Underneath a cart, a hatch of 322 x 340 mm with 22 mm corners is closed by a hinged plate that also carries the electronics. Datum: hatch centre; x toward the hinge, y across, mm.

- M5 bosses: (±52 and ±156, ±181), (±172, ±62).
- Hinge axis: x 195, 14 below the plate, its lugs at y ±165.
- Three boards: M3 standoffs at x 52 and 152, y ±45 about 0 and ±112.
- Fuse holders: M4 studs at x 30, y ±31 and ±101.
- Battery, 4.9 kg, at x -62; its strap on M5 studs at y ±147.

All told it weighs 9 kg. Unscrewed, it hangs open at 40 degrees; one hand lifts it shut with 60 N at the edge away from the hinge. A soft gasket lies between plate and hatch. Splashes and grit below. 200 a year.

Lid and chassis in one suggests a single flat sheet: battery, fuses and boards stand on its upper face, and the lower face stays almost smooth against splashes. I use 2 mm DC01, laser cut to 366 x 384 mm, so it laps the hatch by 22 mm all round, enough for a gasket with the screws inside its width.

The twelve screw holes are 6.5 mm for M5, because the bosses sit in a weldment and the hinge already places the plate. The twelve standoffs and six studs are pressed into laser-cut holes, so no loose nuts are needed below.

For the hand, a 90 mm wide tongue at the front edge is folded down 18 mm. It comes from the same blank and needs one bend. At that distance from the hinge, 60 N gives about 23 N m, against some 20 N m of weight.

CAD program (build123d, mm):

```python
"""Service tray. A grip is folded down from its front edge; the hand lifts 60 N there to shut it.

x runs from the cart's middle, so the hatch's centre lies at x -57; z runs up from the plate's lower face."""

from build123d import *

SIDES = (-1, 1)  # left, right
LOOSE = {4: 5, 5: 6.5, 8: 10, 10: 12}  # wider ones, where the screw's other side is a weldment
BOX_Z = 268
FLOOR_T, FLOOR_LIFT = 2, 8  # the floor lies so far up in the walls, which hide the service tray
FLOOR_UNDER = BOX_Z + FLOOR_LIFT
FLOOR_Z = FLOOR_UNDER + FLOOR_T
GASKET_SET = 2
HATCH_X, HATCH, HATCH_R, HATCH_LAP = -57, (322, 340), 22, 22
SERVICE_T, SERVICE_Z = 2, FLOOR_UNDER - GASKET_SET  # thickness and top face
SERVICE_SCREWS = ([(HATCH_X + x, s * (HATCH[1] + HATCH_LAP) / 2) for x in (-156, -52, 52, 156) for s in SIDES]
                  + [(HATCH_X + s * (HATCH[0] + HATCH_LAP) / 2, y) for s in SIDES for y in (-62, 62)])
SERVICE_FRONT, SERVICE_REAR = (HATCH_X + s * (HATCH[0] / 2 + HATCH_LAP) for s in SIDES)
GRIP_W, GRIP_H = 90, 18
BATTERY_X = -119
STRAP_STUD_Y = 147
BOARDS_X = 45
DRIVER = (110, 100)
DRIVER_Y = 112
CONTROLLER = (110, 100)
BOARD_INSET = 5
STANDOFF_D = 4.2
UNITS = {"Vision computer": ((-268, -70, FLOOR_Z), 112), "Radio receiver": ((-268, 70, FLOOR_Z), 62), "Contactor": ((274, -36, FLOOR_Z), 62), "Negative bar": ((274, 62, FLOOR_Z), 84),
         "Main fuse": ((-27, 66, SERVICE_Z), 70), "Branch fuses": ((-27, -66, SERVICE_Z), 70)}
FLOOR_STUDS, SERVICE_STUDS = ([(x, y + s * pitch / 2) for (x, y, z), pitch in UNITS.values() if z == level for s in SIDES] for level in (FLOOR_Z, SERVICE_Z))
STRAP_STUDS = [(BATTERY_X, s * STRAP_STUD_Y) for s in SIDES]


def corners(size, inset):
    return [(sx * (size[0] / 2 - inset), sy * (size[1] / 2 - inset)) for sx in SIDES for sy in SIDES]


STANDOFFS = [(BOARDS_X + x, middle + y) for middle, size in ((0, CONTROLLER), (-DRIVER_Y, DRIVER), (DRIVER_Y, DRIVER)) for x, y in corners(size, BOARD_INSET)]


def outline(points, plane=Plane.XY):
    """A face through (x, y) corners; (x, y, r) rounds that corner."""
    with BuildSketch(plane) as face:
        Polygon(*[p[:2] for p in points], align=None)
        for p in points:
            if len(p) == 3:
                fillet(face.vertices().sort_by_distance((p[0], p[1], 0))[0], p[2])
    return face.sketch


def round_holes(points, diameter, plane=Plane.XY):
    with BuildSketch(plane) as face:
        with Locations(*points):
            Circle(diameter / 2)
    return face.sketch


def hatch_corners(lap):
    x, y, r = HATCH[0] / 2 + lap, HATCH[1] / 2 + lap, HATCH_R
    return [(HATCH_X - x, -y, r), (HATCH_X + x, -y, r), (HATCH_X + x, y, r), (HATCH_X - x, y, r)]


def tray_plate():
    with BuildSketch() as face:
        add(outline(hatch_corners(HATCH_LAP)))
        for points, diameter in ((SERVICE_SCREWS, LOOSE[5]), (STANDOFFS, STANDOFF_D), (SERVICE_STUDS, 4), (STRAP_STUDS, 5)):
            add(round_holes(points, diameter), mode=Mode.SUBTRACT)
    return face.sketch


t, x = SERVICE_T, SERVICE_FRONT - 3 * SERVICE_T
with BuildPart() as tray:
    extrude(tray_plate(), t)
    extrude(outline([(SERVICE_FRONT, 0), (SERVICE_FRONT, t), (x, t, 2 * t), (x, t - GRIP_H), (x + t, t - GRIP_H), (x + t, 0, t)], Plane.XZ), GRIP_W / 2, both=True)

result = tray.part
```
